A paralysed leg on a therapy cycle needs its shin held in line. This arm stands beside the ankle and carries the calf cuff. All distances are from its pivot.

- Pivot: a 12 mm steel bush, with 6.4 mm between its head and the pedal's side plate.
- Cuff carrier: lies flat on the arm. It has an M6 clamping screw and, 20 mm further out, a 6 mm guide pin. The cuff's centre is 78 mm beyond the screw.
- Cuff centre to be set anywhere from 180 to 260 mm.
- Swing: at least 150° between two stops. One is a 50 mm round housing centred 59.5 mm away. The other is a 6 mm pin centred 27.8 mm away, 231° round from the housing on the side where the arm swings.
- Load: a limp 12 kg leg falling sideways puts 60 N on the cuff, across the arm's flat.
- 600 a year; wiped with disinfectant.

A flat bar does everything here, so it is one laser-cut piece with no folds, zinc-plated against the wiping.

The bush leaves 6.4 mm, and I use 6 mm plate so the arm swings freely. The sideways load is the hard one: 60 N at 260 mm is 15.6 N m across the thin direction. Beside the 12.3 mm pivot hole only 9.7 mm of width remains, which gives about 270 MPa. S235 would yield; S355 holds.

The width is 22 mm. Against the round housing that costs 37° of swing and against the pin 30°, so 163° is left.

One slot, 6.4 mm wide, takes both the clamping screw and the guide pin, so the cuff can't twist. It runs from 99 to 205 mm. The screw meets the near end with the cuff at 180 mm, and the pin meets the far end at 260. The bar ends at 214 mm, leaving 9 mm beyond the slot.

The part in FreeCAD (millimetres):

```python
"""Calf stay."""

import FreeCAD as App
import Part
from FreeCAD import Vector

STAY_W = 22
STAY_T = 6
STAY_L = 214
CUFF_RANGE = (180, 260)
KNOB_BEHIND = 78
GUIDE_STEP = 20
STAY_SLOT = (CUFF_RANGE[0] - KNOB_BEHIND, CUFF_RANGE[1] - KNOB_BEHIND + GUIDE_STEP)


def slot(x, length, width):
    """Round-ended bar along X, centred on x, with its overall length."""
    r = width / 2
    x0 = x - length / 2 + r
    x1 = x + length / 2 - r
    wire = Part.Wire([
        Part.LineSegment(Vector(x0, -r, 0), Vector(x1, -r, 0)).toShape(),
        Part.Arc(Vector(x1, -r, 0), Vector(x1 + r, 0, 0), Vector(x1, r, 0)).toShape(),
        Part.LineSegment(Vector(x1, r, 0), Vector(x0, r, 0)).toShape(),
        Part.Arc(Vector(x0, r, 0), Vector(x0 - r, 0, 0), Vector(x0, -r, 0)).toShape(),
    ])
    return Part.Face(wire).extrude(Vector(0, 0, STAY_T))


stay = slot((STAY_L - STAY_W / 2) / 2, STAY_L + STAY_W / 2, STAY_W)
stay = stay.cut(Part.makeCylinder(12.3 / 2, STAY_T))
stay = stay.cut(slot(sum(STAY_SLOT) / 2, STAY_SLOT[1] - STAY_SLOT[0] + 6, 6.4))

result = stay
Part.show(result)
```
